Foot for one pair of guide posts that stand outboard of a machine bed.

- Datum: the bed's centreline, and the line through both posts across it.
- Posts: 283 mm to each side. Each stands in a clamp with a 90 mm square flange and four M8 bolts from above on a 64 mm square. They must go in without loose nuts underneath.
- Bed: flat steel flanges whose outer edges lie 141 mm from the centreline. M10 bolts with nuts go at 81 and 125 mm to each side, 25 mm before and behind the posts' line.
- Load for each post: 180 N of weight, and 29 N m that tips it along the bed. The posts' heads are tied together above, and to the heads of a second pair of posts 330 mm along the bed.
- Indoors, dry.
- Quantity: one a year.

Everything lies in one plane, so a flat plate does the job: 650 x 100 x 10 mm, laser cut from S235, with the threads drilled and tapped afterwards. The clamps' flanges overhang its ends by 3 mm, which costs nothing, since their bolts lie well inside.

To do without loose nuts, the posts' eight M8 holes are tapped through the full 10 mm. The eight bed holes are plain 11 mm.

The weight bends each arm at the bed's edge: 180 N x 142 mm / 1,667 mm³ = 15 MPa. The tipping moment twists it with about 9 MPa. Strength is no issue, but a flat plate is soft in twist: 29 N m turns an arm by about 1.5 mrad. Both posts lean the same way, so the tie to the second pair's heads has to hold that back, which is why I don't rely on this plate alone to keep the posts upright. Paint keeps off rust.

The part in FreeCAD (millimetres):

```python
"""Long post plate."""

import FreeCAD as App
import Part
from FreeCAD import Vector

BOTH = (-1, 1)
CLEAR = {4: 4.5, 5: 5.5, 6: 6.6, 8: 9, 10: 11, 12: 13.5}
PLATE_T = 10
PLATE_W = 100
WEB_Y = 103
INNER_Y, OUTER_Y, BOLT_ROWS = WEB_Y - 22, WEB_Y + 22, 50
LIFT_Y = 283
LONG_PLATE = 650
CLAMP_HOLES = 64


def grid(dx, dy, x=0, y=0):
    return [(x + i * dx / 2, y + j * dy / 2) for i in BOTH for j in BOTH]


def plate(size, holes, thickness=PLATE_T):
    """A flat plate about the origin, its underside at z = 0."""
    width, length = size
    flat = Part.makeBox(width, length, thickness, Vector(-width / 2, -length / 2, 0))
    corners = [e for e in flat.Edges if e.BoundBox.ZLength > thickness / 2]
    return flat.makeFillet(2, corners).cut(holes)


def through(points, d, thickness=PLATE_T):
    return [Part.makeCylinder(d / 2, thickness, Vector(x, y, 0)) for x, y in points]


BED_GRID = grid(BOLT_ROWS, 2 * INNER_Y) + grid(BOLT_ROWS, 2 * OUTER_Y)


def flange_grid(y):
    return [p for s in BOTH for p in grid(CLAMP_HOLES, CLAMP_HOLES, 0, s * y)]


# M10 clearance holes for the bed, M8 tapped holes for the post clamps
LONG_POST_PLATE = (PLATE_W, LONG_PLATE), through(BED_GRID, CLEAR[10]) + through(flange_grid(LIFT_Y), 8)

result = plate(*LONG_POST_PLATE)
Part.show(result)
```
